Design the shaft that joins a wheelchair's planetary reducer to its drive wheel. Distances run outward from the middle of the frame beam.

- Reducer carrier: a 13 mm square hole from -2.5 to 12 mm. The carrier must be free to centre itself.
- Two 6003 bearings, 17 mm bore, between 15 and 45 mm, with a spacer 10 mm long, 17.1 mm bore, between their inner rings. The shaft is put in from the inboard side.
- A seal sleeve, 17.05 mm bore, from 45 to 56 mm.
- Wheel hub: a 13 mm square hole from 56 to 74.5 mm, then a 4 mm washer and an M10 lock nut 11.4 mm high, which clamps hub, sleeve and inner rings with about 15 kN.
- Loads: 500 N at the tyre's middle, at 68 mm, three times that off a kerb; 38 N m peak torque.
- 600 shafts a year.

Everything outboard of the bearings has to pass through their 17 mm bores, so the shaft is turned to that size and both squares are milled out of it, with their corners left round. A 22 mm collar from 12 to 15 mm is the only larger part. The nut pulls the inner rings against it.

The outer square is 0.03 mm under the hub's hole, for little backlash. The inner one is 0.1 mm under, so the carrier can float.

- Torque: 38 N m in the 13 mm square gives about 85 MPa.
- Bending at the outer bearing: 1,500 N x 28 mm = 42 N m, or 87 MPa.
- Clamp: 15 kN in the 7.8 mm neck behind the thread gives 314 MPa.

The neck decides the material, 42CrMo4. The shaft ends at 91 mm, about 1 mm beyond the nut.

The model, in CadQuery:

```python
"""Wheel shaft."""

import cadquery as cq

BEARING = {608: (8, 22, 7, 12.5), 6001: (12, 28, 8, 17.1), 6003: (17, 35, 10, 22.8), 3201: (12, 32, 15.9, 18.4)}  # bore, outside, width, inner ring
RUN = 0.03  # taken off a shaft that runs or slips in a reamed bore
GEARBOX_L = 30
NOSE_SHOULDER = 45
HUB_FROM = 56
HUB_TO = 74.5
SHAFT_END = 91
SHAFT_SQUARE, CARRIER_FLOAT, CARRIER_FLOOR, COLLAR_T = 13, 0.1, -2.5, 3  # the wheel's shaft is square at both ends, and the planet carrier floats on it


def turned(profile):
    """A body of revolution about Z, from corners (r, z)."""
    return cq.Workplane("XZ").polyline(profile).close().revolve(360, (0, 0, 0), (0, 1, 0))


def flats(side, z0, z1):
    """What four flats take off a shaft along Z."""
    return cq.Workplane("XY", origin=(0, 0, z0)).circle(side).rect(side, side).extrude(z1 - z0)


def wheel_shaft_blank():
    r, start = BEARING[6003][0] / 2, GEARBOX_L / 2
    slip, step, end, collar = r - RUN / 2, HUB_TO - 0.5, CARRIER_FLOOR + 0.5, start - COLLAR_T
    return turned([
        (0, end), (slip - 1, end), (slip, end + 1), (slip, collar),
        (11 - 0.3, collar), (11, collar + 0.3), (11, start - 0.3), (11 - 0.3, start),
        (r, start), (r, NOSE_SHOULDER), (slip, NOSE_SHOULDER + 0.5),
        (slip, step - 1), (slip - 1, step), (3.9, step), (3.9, step + 3),
        (5, step + 3), (5, SHAFT_END - 1), (5 - 1, SHAFT_END), (0, SHAFT_END),
    ])


result = (
    wheel_shaft_blank()
    .cut(flats(SHAFT_SQUARE - CARRIER_FLOAT, CARRIER_FLOOR, GEARBOX_L / 2 - COLLAR_T))
    .cut(flats(SHAFT_SQUARE - RUN, HUB_FROM - 0.5, HUB_TO))
)
```
